- Props the lower end of a small brass ladder on the stern of a model submersible, one on each side.
- Positions are from the hull's axis and the joint plane.
- The ladder's side rods are 1.8 mm thick. They stand 8.25 mm either side of the centreline, with their axes 93 mm aft, and need support 39.8 mm below the hull's axis.
- Beneath them the steel hull curves away: a shoulder of radius 21, whose centre circle has a radius of 23 mm and lies 63.6 mm aft.
- The hull is 0.5 mm sheet and must not be pierced.
- A visitor's knock presses the ladder toward the hull with 20 N, at worst all on one corner.
- Fresh water.
- 20 a year.

Left unpropped, the ladder's two rods would carry 20 N at the end of 28 mm: 560 / (2 × 0.57) = 490 MPa, and they would bend. A strut straight to the hull turns that load into a push.

The stay is 1.8 mm brass wire, the ladder's own size, so it looks right and solders to both neighbours. The leg runs 15 mm from the underside of the side rod toward the hull. The shoulder is steep there, so a butt end would touch it at a point. The wire therefore bends by 29°, on a radius of 2 mm, into a foot 5.4 mm long that lies along the sheet and gives the solder a seam.

With all 20 N on one stay and bearing at the foot's far end, 2.6 mm off the leg, the bending stress is 20 × 2.6 / 0.57 = 91 MPa, which brass wire carries.

The model, in CadQuery:

```python
"""Ladder stay. The origin is the middle of the leg's top end, at the underside of the side rod: y points up and z aft."""

import math
import cadquery as cq

BOND = 0.05  # film of epoxy or solder
HULL_R = 44
HULL_TIP = 88
KNUCKLE_R = 21
CROWN_R = 100
ROD_D, ROD_BEND_R = 1.8, 2
LADDER_W, LADDER_Y, LADDER_Z = 16.5, -14, 93
LADDER_L = 28
RUNG_FIRST = 2.2
STAY_Y = LADDER_Y - LADDER_L + RUNG_FIRST
STAY_FOOT = 2.6


def sin(a):
    return math.sin(math.radians(a))


def cos(a):
    return math.cos(math.radians(a))


CROWN_Z = HULL_TIP - CROWN_R
CROWN_ANGLE = math.degrees(math.asin((HULL_R - KNUCKLE_R) / (CROWN_R - KNUCKLE_R)))
KNUCKLE_Z = CROWN_Z + (CROWN_R - KNUCKLE_R) * cos(CROWN_ANGLE)


def on_dome(x, y, lift=0):
    """A point on the crown or its knuckle, or `lift` above them, and the outward direction there."""
    r, crown, knuckle = math.hypot(x, y), CROWN_R + lift, KNUCKLE_R + lift
    if r < crown * sin(CROWN_ANGLE):
        slope = math.degrees(math.asin(r / crown))
        z = CROWN_Z + crown * cos(slope)
    else:
        slope = math.degrees(math.asin((r - HULL_R + KNUCKLE_R) / knuckle))
        z = KNUCKLE_Z + knuckle * cos(slope)
    way = math.degrees(math.atan2(y, x))
    return cq.Vector(x, y, z), cq.Vector(sin(slope) * cos(way), sin(slope) * sin(way), cos(slope))


def leg(x, y, top, run):
    """A rod's corners from the tip of its foot, which lies on the dome for `run` upward or downward, to the top of its leg; measured from (0, y, top)."""
    sole, outward = on_dome(x, y + run * 2 / 3, ROD_D / 2 + BOND)
    slope = outward.y / outward.z
    return [*[cq.Vector(x, v, sole.z - top - slope * (y + v - sole.y)) for v in (run, 0)], cq.Vector(x, 0, 0)]


STAY_PATH = [corner - cq.Vector(LADDER_W / 2, 0, 0) for corner in leg(LADDER_W / 2, STAY_Y, LADDER_Z - ROD_D / 2, -STAY_FOOT)]

path = cq.Wire.makePolygon(STAY_PATH).fillet(ROD_BEND_R)
foot = cq.Plane(origin=STAY_PATH[0], xDir=cq.Vector(1, 0, 0), normal=STAY_PATH[1] - STAY_PATH[0])

result = cq.Workplane(foot).circle(ROD_D / 2).sweep(path)
```
